Three clear doors swing up over the front of a slide stainer's acrylic hood. Each hangs on two brackets under the roof, and this is that bracket. One shape should serve left and right.

Take the pivot axis as datum. The pin is 5.8 mm, and 8 mm of its length is kept for the bracket. The roof's underside is 4 mm above the axis and its front edge 19 mm behind. A rib under the roof has its front face 37.5 mm behind the axis and reaches from 17 mm below to 4 mm above it. A rubber brake washer of up to 24 mm diameter presses on one side.

The closed door slopes at 59°. Beside the bracket its skin starts 22 mm down the slope, with the inner face 7 mm from the axis.

The heaviest door weighs 12 N and takes about 12 N to open, 234 mm from the axis. A one-handed pull falls mostly on the nearer bracket, so one takes up to 6 + 12 = 18 N, and 12 x 234 / 2 = 1400 N mm. There is solvent vapour, at 15 to 40 °C. We need 1800 a year.

Roof and rib are acrylic, so a bracket of the same material can be cemented to both and needs no screws. It is laser cut from 8 mm sheet, then annealed at 80 °C for about three hours and cooled slowly before it is cemented. The laser leaves stress in the edges, and without annealing the cement and the solvent vapour would craze them. A flat plate has no hand, so one shape fits every position.

The back edge is 21 mm high and meets the whole height of the rib. The top edge bears on the last 18.5 mm of the roof. Even if the rib joint worked alone, it would see (1400 + 18 x 37.5) / (8 x 21² / 6) = 3.5 MPa, which is low for cemented acrylic.

Round the 6 mm pivot hole the nose has a 12 mm radius. That backs the 24 mm washer right to its upper and front edge, so the rubber is squeezed evenly there. In front of the roof the plate rises to the nose.

The front edge then drops almost straight and leaves about 2 mm to the edge of the closed door's skin.

CAD program (OpenSCAD, mm):

```openscad
// Hinge bracket.

$fn = 96;

PANE = 8;
ROOF_Z = 365;
RIB_X = 278.5;
RIB_Z = 344;
PIVOT_X = 324;
PIVOT_Z = 361;
PIVOT_HOLE = 6;
SLOPE = 59;
MIDDLE_WASHER_D = 24;

back = RIB_X + PANE - PIVOT_X;
low = RIB_Z - PIVOT_Z;
under = ROOF_Z - PIVOT_Z;
nose = MIDDLE_WASHER_D / 2;

// A point of the door's section, from the pivot: down the slope, and out from it.
function on_slope(along, out) =
    [out * sin(SLOPE) + along * cos(SLOPE), out * cos(SLOPE) - along * sin(SLOPE)];

function unit(v) = v / norm(v);

// The arc of radius r that rounds corner p between its neighbours a and b.
function rounded(a, p, b, r) =
    let (
        u = unit(a - p),
        w = unit(b - p),
        half = acos(u * w) / 2,
        centre = p + unit(u + w) * r / sin(half),
        first = p + u * r / tan(half) - centre,
        start = atan2(first.y, first.x),
        sweep = sign(cross(w, u)) * (180 - 2 * half),
        steps = ceil($fn * abs(sweep) / 360)
    )
    [for (i = [0 : steps]) centre + r * [cos(start + sweep * i / steps), sin(start + sweep * i / steps)]];

function xy(c) = [c[0], c[1]];

// A face from corners [u, v] or [u, v, radius].
module outline(corners) {
    n = len(corners);
    polygon([
        for (i = [0 : n - 1])
            let (c = corners[i])
            each len(c) == 3
                ? rounded(xy(corners[(i + n - 1) % n]), xy(c), xy(corners[(i + 1) % n]), c[2])
                : [c]
    ]);
}

translate([0, PANE, 0])
    rotate([90, 0, 0])
        linear_extrude(PANE)
            difference() {
                outline([
                    [back, low],
                    [15, low, 2],
                    concat(on_slope(10, nose), [5]),
                    [nose * tan(SLOPE / 2), nose, nose],
                    [-8, nose, 3],
                    [-14, under],
                    [back, under]
                ]);
                circle(d = PIVOT_HOLE);
            }
```
